Design the plain sheet of a stator core for a slow outer-rotor motor.

- The core is 30 mm long and carries 18 coils, one to a tooth, each of 24 turns of wire 1.06 mm over its enamel. The wire enters through the slot's mouth. A 0.2 mm film lines each slot.
- The rotor has 20 magnets, 30 mm long, whose faces lie on a 77 mm circle. Each tooth carries up to 0.23 mWb. The field alternates at up to 70 Hz.
- Inside is a hub of 29.94 mm with a slot 4 mm wide at 270 degrees, whose floor is 13.5 mm from the axis.
- An insulating cap on each end has three 1.8 mm pegs, 18.5 mm from the axis, at 30, 150 and 270 degrees.
- Torque on the whole core: 9 N m.
- Needed: 720,000 a year.

At this number the sheet is stamped, from M270-35A strip, 0.35 mm thick, which keeps eddy losses low at 70 Hz. The strip comes with bonding varnish, so the stack needs no rivets or welds.

The outside is 76, which leaves an air gap of 0.5. Teeth are 4.6 wide: 0.23 mWb over 4.6 x 29.4 mm of steel is 1.7 T, close to saturation, but wider teeth would take room from the copper. The tooth sides are parallel, and the ring behind them is 4.8 wide. That is enough, because each tooth's flux splits in two there.

Slot mouths of 2.6 let the wire in while the tips still spread over the magnets. Slot corners are rounded by 0.5 for the film.

A tab 3.9 wide reaches in to radius 13.7, keys the core to its hub and clocks each sheet. Three 2 mm holes take the caps' pegs. They lie behind teeth, where the ring is backed by steel.

The model, in FreeCAD:

```python
"""Lamination."""

import math
import FreeCAD as App
import Part
from FreeCAD import Vector

TEETH = 18
STATOR_R = 38
STATOR_BORE_R = 15
SHEET_T = 0.35
TOOTH_PITCH = 360 / TEETH
TOOTH_START = TOOTH_PITCH / 2
TOOTH_W, TIP_UNDER, SLOT_MOUTH, SLOT_CORNER, SLOT_ROOT_AT = 4.6, 36.4, 2.6, 0.5, 21.2
SLOT_ROOT_R = SLOT_ROOT_AT * math.sin(math.radians(TOOTH_START)) - TOOTH_W / 2
TAB_ANGLE, TAB_W, TAB_R = 270, 3.9, 13.7
PEG_AT = 18.5
PEG_HOLE_D = 2
PEG_ANGLES = (30, 150, 270)

Z = Vector(0, 0, 1)


def polar(r, angle):
    return Vector(r * math.cos(math.radians(angle)), r * math.sin(math.radians(angle)), 0)


def slot_room():
    """The room between two teeth, about +X."""
    turn = App.Rotation(Z, TOOTH_START)
    root = turn.multVec(Vector(SLOT_ROOT_AT * math.cos(math.radians(TOOTH_START)), -TOOTH_W / 2, 0))
    top = turn.multVec(Vector(TIP_UNDER, -TOOTH_W / 2, 0))
    apex = Vector(TIP_UNDER / math.cos(math.radians(TOOTH_START)), 0, 0)
    low_root, low_top = Vector(root.x, -root.y, 0), Vector(top.x, -top.y, 0)
    sides = Part.makePolygon([root, top, apex, low_top, low_root])
    end = Part.Arc(low_root, Vector(SLOT_ROOT_AT - SLOT_ROOT_R, 0, 0), root).toShape()
    room = Part.Face(Part.Wire(sides.Edges + [end])).extrude(Vector(0, 0, SHEET_T))
    corners = [e for e in room.Edges if abs(e.CenterOfMass.x - top.x) < 1e-6]
    return room.makeFillet(SLOT_CORNER, corners)


def bore():
    """The bore, less the tab that stands into it."""
    tab = Part.makeBox(STATOR_BORE_R + 1 - TAB_R, TAB_W, SHEET_T, Vector(TAB_R, -TAB_W / 2, 0))
    corners = [e for e in tab.Edges if e.BoundBox.ZLength > SHEET_T / 2]
    tab = tab.makeFillet(SLOT_CORNER, corners)
    return Part.makeCylinder(STATOR_BORE_R, SHEET_T).cut(tab).rotated(Vector(), Z, TAB_ANGLE)


def make_lamination():
    """One sheet of the core."""
    room = slot_room()
    mouth = Part.makeBox(2 * TOOTH_W, SLOT_MOUTH, SHEET_T, Vector(STATOR_R - TOOTH_W, -SLOT_MOUTH / 2, 0))
    slot = room.fuse(mouth)
    slots = [slot.rotated(Vector(), Z, k * TOOTH_PITCH) for k in range(TEETH)]
    pegs = [Part.makeCylinder(PEG_HOLE_D / 2, SHEET_T, polar(PEG_AT, a)) for a in PEG_ANGLES]
    return Part.makeCylinder(STATOR_R, SHEET_T).cut([bore()] + slots + pegs)


result = make_lamination()
Part.show(result)
```
